Each end of our open drive belts needs a clamp that holds it and sets its tension. There are six to a machine, 900 a year.

The belt is GT2: 2 mm pitch, 6 mm wide, with a 0.8 mm back under its teeth. Its smooth side lies against a flat face on the moving part, teeth away from the face. Take the belt's middle on that face as datum. Two M3 threads are in the face, 7 mm to one side of the belt and 7 mm either way along it.

A fixed wall stands 5 mm from the belt's middle on the other side. The next clamp's middle is 29 mm along the belt, and the belt's return run passes 13 mm from the face. The drive pulls with up to 45 N, besides the tension. Allow at least 2 mm of adjustment at each end, made with a hex key.

Friction alone could let a belt creep under 45 N, so the clamp grips the teeth. Twelve grooves at 2 mm pitch share the pull and the tension. With 45 N of tension, enough to keep the slack side taut, that is (45 + 45) / 12 = 7.5 N per tooth. They are 1.2 mm wide and 0.7 mm deep, cut with a fine end mill in 6061.

The plate is 26 x 14 x 3.8 mm. At 26 mm long it leaves 3 mm to the next clamp for adjustment. A step 0.8 mm deep takes the belt's back, so the plate closes on the face beside the belt. Under the grooves 2.3 mm of metal remains. The grooves run out at the edge toward the wall, which the plate clears by 1.5 mm.

Two slots for M3 screws give 2.5 mm of travel along the belt. Loosen the screws, slide the clamp with the belt in its grooves, and tighten. Both screws are on one side, since the wall leaves no room on the other.

CAD program (build123d, mm):

```python
"""Belt clamp. Its grooves take the teeth of a belt's end, and its slots set the tension. The belt runs along x, just under the origin."""

from build123d import *

UP = (0, 0, 1)
RIGHT = (1, 0, 0)
CLEAR = {2.5: 2.9, 3: 3.4, 4: 4.5, 5: 5.5, 6: 6.6}
BELT_PITCH = 2
BELT_T = 0.8
BELT_SET = 2.5                                             # the travel in every slot that tensions a belt
CLAMP_L = 26
CLAMP_REACH = 7
CLAMP_SCREWS = (-7, 7)


def at(point, way=UP, x=None):
    """A place whose z points along way."""
    return Plane(point, x_dir=x, z_dir=way).location


def slots(points, way, run, width, depth, travel=BELT_SET):
    """Slots along run that enter at points, in a face that looks along way."""
    with BuildSketch(mode=Mode.PRIVATE) as sketch:
        SlotCenterToCenter(travel, width)
    for p in points:
        extrude(at(p, way, run) * sketch.sketch, amount=-depth, mode=Mode.SUBTRACT)


def outline(points, radius):
    """A polygon with rounded corners; radius is one for all, or one for each."""
    radii = radius if isinstance(radius, (list, tuple)) else [radius] * len(points)
    with BuildSketch(mode=Mode.PRIVATE) as sketch:
        with BuildLine():
            Polyline(*points, close=True)
        make_face()
        for point, r in zip(points, radii):
            if r:
                fillet(sketch.vertices().sort_by_distance((*point, 0))[0], r)
    face = sketch.sketch.face()
    return face if face.normal_at().Z > 0 else -face


def panel(x0, x1, y0, y1, radius):
    return outline([(x0, y0), (x1, y0), (x1, y1), (x0, y1)], radius)


CLAMP_T, GROOVES, GROOVE_W, GROOVE_L, GROOVE_DEPTH, GROOVE_Y = 3.8, 12, 1.2, 9, 0.7, 1.3

with BuildPart() as part:
    with BuildSketch():
        add(panel(-CLAMP_L / 2, CLAMP_L / 2, -CLAMP_REACH - 3.5, 3.5, 1))
    extrude(amount=-CLAMP_T)
    with Locations((0, -3.4, 0)):
        Box(CLAMP_L, 8, BELT_T, align=(Align.CENTER, Align.MIN, Align.MAX), mode=Mode.SUBTRACT)
    with BuildSketch(Plane.XY.offset(-BELT_T)):
        with Locations((0, GROOVE_Y)):
            with GridLocations(BELT_PITCH, 1, GROOVES, 1):
                SlotOverall(GROOVE_L, GROOVE_W, rotation=90)
    extrude(amount=-GROOVE_DEPTH, mode=Mode.SUBTRACT)
    slots([(u, -CLAMP_REACH, 0) for u in CLAMP_SCREWS], UP, RIGHT, CLEAR[3], CLAMP_T)

result = part.part
```
